- Closes the gap between a robot's shell and a spray nozzle behind it, so drips run out and not into the electronics.
- Datum: centre of a round 14 mm port, on the outer face of the shell's 2 mm wall. The wall leans inward by 1.4° toward its top.
- The nozzle's spout leaves a flat plate 7.5 mm behind the datum and 0.8 mm above it. The spout points outward and 20° down, is 3.4 mm long, and tapers from 9.2 to 8.6 mm.
- The spray must pass freely.
- Shell and nozzle can be a few tenths of a millimetre out of line.
- Fitted by hand from outside, after the shell is closed; removable for repair.
- Water, detergent, sunlight, 0 to 40 °C.
- 60,000 a year.

Two pieces that are not quite in line, fitted blind from outside, call for something soft that buttons in. Silicone stands water and sun, and a compression mould can strip it off an undercut.

The boot is a cup with 1.2 mm walls. Its body is 14.4 mm across, so it is slightly squeezed in the 14 mm port. A 16.6 mm lip, 0.6 mm thick, stops it outside. A barb 15.4 mm across snaps open behind the 2 mm wall and can be pulled out again.

The floor slants with the nozzle's plate and lies on it. Its 8.2 mm hole stretches over the spout's 9.2 mm root and seals there, while the thin walls take up the misalignment.

Drips don't all run out yet. The cup sits square to the leaning wall, so its underside rises by 1.4° toward the mouth, 0.2 mm over its 9.5 mm, and holds back that much water. The seal on the spout lies about 2 mm above the mouth's lower edge, so the electronics stay dry. The inside must taper by 3°, from 12 mm at the mouth to narrower at the floor: the underside then falls outward by 1.6°, and the wall grows to 1.7 mm at its deepest point, which is still soft enough for a few tenths.

The cup is open to the front over 12 mm, so the spray, which passes about 2 mm below the port's centre, stays clear of the wall.

The model, in CadQuery:

```python
"""Spray boot. The origin is the port's centre on the wall's outer face; z points outward, square to the leaning wall, and y points down."""

import math
import cadquery as cq

WALL = 2
THIN_WALL = 1.6
HALF = 105
SEAM_Z = 18
SHELL_WALL = [(SEAM_Z, HALF, 4, 0), (43, 104.4, 11, 0), (45.5, 103.2, 11, 0)]
WALL_LEAN = math.degrees(math.atan((HALF - SHELL_WALL[1][1]) / (SHELL_WALL[1][0] - SEAM_Z)))
TANK_W = 116
SPRAY_TILT, SPRAY_X, SPRAY_Y, SPRAY_Z = 20, 36, 91.4, 31.5
PORT_SILL = 21.6
SPRAY_PORT = 14
SPOUT_D = 8.6
BOOT_WALL, BOOT_GRIP, BOOT_LIP, BOOT_LIP_T, BOOT_BARB = 1.2, 0.2, 1.3, 0.6, 0.7
NECK_GRIP = 0.5
NOZZLE_L = 4.6


def lean(height, degrees):
    return abs(height) * math.tan(math.radians(degrees))


def wall_at(z):
    """How far the shell's side stands from the middle at that height."""
    return HALF - lean(z - SEAM_Z, WALL_LEAN)


port_z = PORT_SILL + SPRAY_PORT / 2
nozzle = cq.Location((SPRAY_X, SPRAY_Y, SPRAY_Z), (1, 0, 0), -90 - SPRAY_TILT)
spray_boot = cq.Location((SPRAY_X, wall_at(port_z), port_z), (1, 0, 0), WALL_LEAN - 90)
SPRAY_FLOOR = spray_boot.inverse * nozzle * cq.Location((0, 0, NOZZLE_L + THIN_WALL))
floor = cq.Plane(SPRAY_FLOOR)

deep = HALF - SPRAY_Y + 8
port_r = SPRAY_PORT / 2
grip_r, lip_r, barb_r = port_r + BOOT_GRIP, port_r + BOOT_LIP, port_r + BOOT_BARB
barb_top = -WALL - 0.1
barb_end = barb_top - (barb_r - grip_r) / math.tan(math.radians(20))

room = (
    cq.Workplane("XY", origin=(0, 0, -deep))
    .circle(grip_r - BOOT_WALL)
    .extrude(deep + BOOT_LIP_T)
    .cut(cq.Workplane(floor).workplane(offset=BOOT_WALL).rect(TANK_W, TANK_W).extrude(-2 * deep))
)

cup = (
    cq.Workplane("XZ")
    .polyline([
        (0, BOOT_LIP_T),
        (lip_r, BOOT_LIP_T),
        (lip_r, 0),
        (grip_r, 0),
        (grip_r, barb_top),
        (barb_r, barb_top),
        (grip_r, barb_end),
        (grip_r, -deep),
        (0, -deep),
    ])
    .close()
    .revolve(360, (0, 0, 0), (0, 1, 0))
    .cut(cq.Workplane(floor).rect(TANK_W, TANK_W).extrude(-2 * deep))
    .cut(room)
    .cut(cq.Workplane(floor).circle((SPOUT_D + 0.6) / 2 - NECK_GRIP).extrude(BOOT_WALL))
)

result = cup
```
